- Closes the service opening in the hand of a robot arm, over its electronics.
- Datum: the hand's flat face, and the wrist axis that crosses it. Lengths run along the hand.
- The face runs from −51 to 107 mm and is 48 high. The opening runs from −27 to 102 and is 41 high, with 6.5 mm corners.
- Four M2.5 threads in the face, at −42 and 102.5, 19.5 above and below the axis.
- Between face and cover lies a sponge gasket, 1.5 mm free, that seals when squeezed to 1.0. Its own opening ends at 98, and its holes are 4.7 mm.
- A motor driver inside lies 1.6 mm below the face, from 45 to 95.
- Rain and hose water, IP65; opened in service with a hex key.
- 120 a year.

Four screws at the ends have to keep a soft gasket evenly squeezed along 145 mm, so the cover must be stiff and must stop at the right height. It is milled from aluminium plate, since both faces carry relief.

Round each screw stands a 4.6 mm stop, 1 mm high, which passes through the gasket's hole. The screws draw the cover down until the stops touch the face, and the sponge is then at 1.0 mm, however hard they are tightened.

The two screws at 102.5 are why the heads have seals of their own. Their holes in the gasket come within 0.05 mm of the opening's rounded corners, so water that creeps past a plain countersunk head meets only metal on metal before it is inside. The cover is therefore held by sealing screws: M2.5 × 8 cap screws with an O-ring in a groove under the head, which comes out and goes back with its screw. All four are alike, so that none can be swapped in service.

Each head lies in a flat seat, 5 mm across and 2 mm deep, and presses straight down on its stop. It stands 0.5 mm proud, and the screw reaches 6 mm into its thread. The holes are only 2.7 mm, so that the O-ring rests on metal all round.

A weak spot for IP65 remains in the sponge: between the same two holes and the cover's edges it is only 2.15 mm wide, and water that gets past it there is inside. A hose test has to show whether it holds.

The plate is 3 mm thick. Pockets 1.5 mm deep lighten its outside and leave triangular ribs. Inside, a panel 2.3 mm thick fills the opening, so 3.8 mm of metal remain under the pockets. Only where these run past the panel, by 3.3 mm at one end and 1 mm at the other, is it 1.5 mm; these strips bend more sharply than the middle, but are too short to add more than about 3% to the cover's bow. About 14.5 mm of the 48 mm width are ribs of the full 3 mm, which stiffen the plate even without the panel. Over the whole section the panel raises the second moment of area from 55 to 332 mm⁴, which makes the cover 6 times as stiff as the pocketed plate alone. The panel clears three of the opening's edges by 0.3 mm, stops 1 mm short of the gasket at the fourth, and reaches 1.3 mm in, 0.3 short of the driver. How evenly it seals has to be tested.

CAD program (CadQuery, mm):

```python
"""Block cover.

The origin lies on the wrist axis, inside the hand. x runs along that axis: the hand's face is at x = -31.6, and the cover's outside looks toward -x.
y runs along the hand, z up.
"""

import cadquery as cq

BLOCK_Y = (-51, 107)
BLOCK_Z = 24
BLOCK_COVER_T = 3
BLOCK_FACE = -31.6
BLOCK_WALL = 3.5
SPONGE, COVER_PANEL, COVER_STOP = (1.5, 1), 2.3, 4.6  # the block's gasket, free and squeezed; its cover's stiffening panel and stops
SEAL_HOLE, SEAL_SEAT = 2.7, (5, 2)  # for M2.5 sealing screws: a close hole, so that the O-ring under the head rests on metal; the flat seat's diameter and depth

COVER_FACE = BLOCK_FACE - SPONGE[1] - BLOCK_COVER_T
BLOCK_ROOM = (-27, BLOCK_Y[1] - 5), (BLOCK_WALL - BLOCK_Z, BLOCK_Z - BLOCK_WALL)
BLOCK_SCREWS = [(y, z) for y in (-42, 102.5) for z in (-19.5, 19.5)]


def pad(plane, u, v, amount, r):
    """A rectangle with round corners on a plane, extruded along its normal."""
    return (
        plane.center(sum(u) / 2, sum(v) / 2)
        .rect(u[1] - u[0], v[1] - v[0])
        .extrude(amount)
        .edges("|X")
        .fillet(r)
    )


def prism(plane, points, amount, r):
    outline = cq.Sketch().polygon([*points, points[0]]).vertices().fillet(r)
    return plane.placeSketch(outline).extrude(amount)


def rib_pockets(body, plane, amount, first):
    """The triangulated pockets in the wrist block's cover."""
    shapes = [[(first, 3), (28, 20), (first, 20)], [(first, -3), (first, -20), (28, -20)], [(34, 20), (86, 3), (86, 20)], [(34, -20), (86, -20), (86, -3)]]
    for corners in shapes:
        body = body.cut(prism(plane, corners, amount, 1.6))
    for z in ((2, 16), (-16, -2)):
        body = body.cut(pad(plane, (89, 98), z, amount, 1.6))
    return body


(front, back), (low, high) = BLOCK_ROOM
outside = cq.Workplane("YZ", origin=(COVER_FACE, 0, 0))
inside = cq.Workplane("YZ", origin=(COVER_FACE + BLOCK_COVER_T, 0, 0))

# the screws draw it onto its four stops; the panel keeps its bow under 0.1, of the gasket's 0.5 of squeeze
cover = (
    outside.center(sum(BLOCK_Y) / 2, 0)
    .rect(BLOCK_Y[1] - BLOCK_Y[0], 2 * BLOCK_Z)
    .extrude(BLOCK_COVER_T)
)
cover = cover.union(pad(inside, (front + 0.3, back - 5), (low + 0.3, high - 0.3), COVER_PANEL, 6.2))
cover = cover.union(inside.pushPoints(BLOCK_SCREWS).circle(COVER_STOP / 2).extrude(SPONGE[1]))
cover = rib_pockets(cover, outside, 1.5, -30)
cover = cover.cut(prism(outside, [(-29, 0), (31, -17.5), (86, 0), (31, 17.5)], 1.5, 1.6))
cover = cover.cut(outside.pushPoints(BLOCK_SCREWS).circle(SEAL_HOLE / 2).extrude(BLOCK_COVER_T + SPONGE[1]))
cover = cover.cut(outside.pushPoints(BLOCK_SCREWS).circle(SEAL_SEAT[0] / 2).extrude(SEAL_SEAT[1]))  # flat and smooth, for the O-rings

result = cover
```
